- Job: joins an ultra-high vacuum pump to its chamber and carries the pump's weight.
- Standard: CF40 to ISO 3669. Flange 70 mm across and 12.7 mm thick, six 6.7 mm holes on 58.7 mm. Recess 48.3 mm; knife edge on 41.9 mm, 0.65 mm below the face, with a 20° flank.
- Gasket: copper, 48.15 mm outside, 2 mm thick.
- Datum is the seal face. A stainless tube, 38.1 mm outside with a 1.5 mm wall, comes from behind and ends 4.7 mm short of the datum.
- The pump's casing starts 24 mm behind the datum; nuts for the M6 bolts must fit between.
- Each bolt pulls 7 kN; the tube adds about 40 N·m of bending, from the pump's weight and a hand's 200 N on each end of its casing.
- Bakes at 300 °C. Fitters must be able to find a gasket leak with helium.
- Quantity: 1,000 a year.

The standard fixes the seal face, so the freedom lies in the tube joint and the leak test. The flange is turned from 304L, which is much harder than annealed copper and welds to the stainless tube. Knife edge, flank and recess are cut in one chucking, so that they run true to each other.

A 38.4 mm socket, 8 mm deep from the back, squares the tube over a good length. Its floor lies 4.7 mm behind the seal face, and the bore through it is 35.1 mm, flush with the tube. The seam can therefore be welded from inside, leaving no crevice open to the vacuum.

Two grooves, 1.5 mm wide and 1.2 mm deep, run from the recess to the rim. They lead helium to the gasket's edge, which the closed flange faces would otherwise shut off. They pass midway between bolt holes and stay outside the knife edge.

CAD program (build123d, mm):

```python
"""Inlet flange."""

from math import radians, tan
from build123d import *

CF_D, CF_T, CF_CIRCLE, CF_HOLE, CF_BOLTS = 70, 12.7, 58.7, 6.7, 6
RECESS_D, RECESS_DEPTH = 48.3, 1.2
KNIFE_D, KNIFE_DEPTH, KNIFE_ANGLE, KNIFE_BACK = 41.9, 0.65, 20, 0.2
NECK_D, NECK_WALL, NECK_SOCKET = 38.1, 1.5, 8
LEAK_GROOVE_W, LEAK_GROOVE_DEPTH = 1.5, 1.2
CF_CHAMFER = 0.5
WELD_PLAY = 0.3
UP = (Align.CENTER, Align.CENTER, Align.MIN)


def barrel(d, z0, z1, mode=Mode.ADD):
    """One diameter of a round piece."""
    with Locations((0, 0, z0)):
        Cylinder(d / 2, z1 - z0, align=UP, mode=mode)


def knife_profile():
    """Radius and depth of the CF40 seal face, from the floor over the knife edge to the wall."""
    fall = (RECESS_D - KNIFE_D) / 2 * tan(radians(KNIFE_ANGLE))
    return [(KNIFE_D / 2 - KNIFE_BACK, -RECESS_DEPTH), (KNIFE_D / 2, -KNIFE_DEPTH), (RECESS_D / 2, -KNIFE_DEPTH - fall)]


def cf_flange(thickness):
    """CF40 blank with its seal face on z = 0."""
    with BuildPart() as p:
        barrel(CF_D, -thickness, 0)
        chamfer(p.edges().filter_by(GeomType.CIRCLE), CF_CHAMFER)
        with BuildSketch(Plane.XZ):
            Polygon((0, 0), (0, -RECESS_DEPTH), *knife_profile(), (RECESS_D / 2, 0), align=None)
        revolve(axis=Axis.Z, mode=Mode.SUBTRACT)
        with PolarLocations(CF_CIRCLE / 2, CF_BOLTS):
            Hole(CF_HOLE / 2)
    return p.part


with BuildPart() as p:
    add(cf_flange(CF_T))
    Hole(NECK_D / 2 - NECK_WALL)
    barrel(NECK_D + WELD_PLAY, -CF_T, NECK_SOCKET - CF_T, Mode.SUBTRACT)
    with BuildSketch():  # leak-test grooves
        Rectangle(LEAK_GROOVE_W, CF_D)
        Circle(RECESS_D / 2 - 1, mode=Mode.SUBTRACT)
    extrude(amount=-LEAK_GROOVE_DEPTH, mode=Mode.SUBTRACT)

result = p.part
```
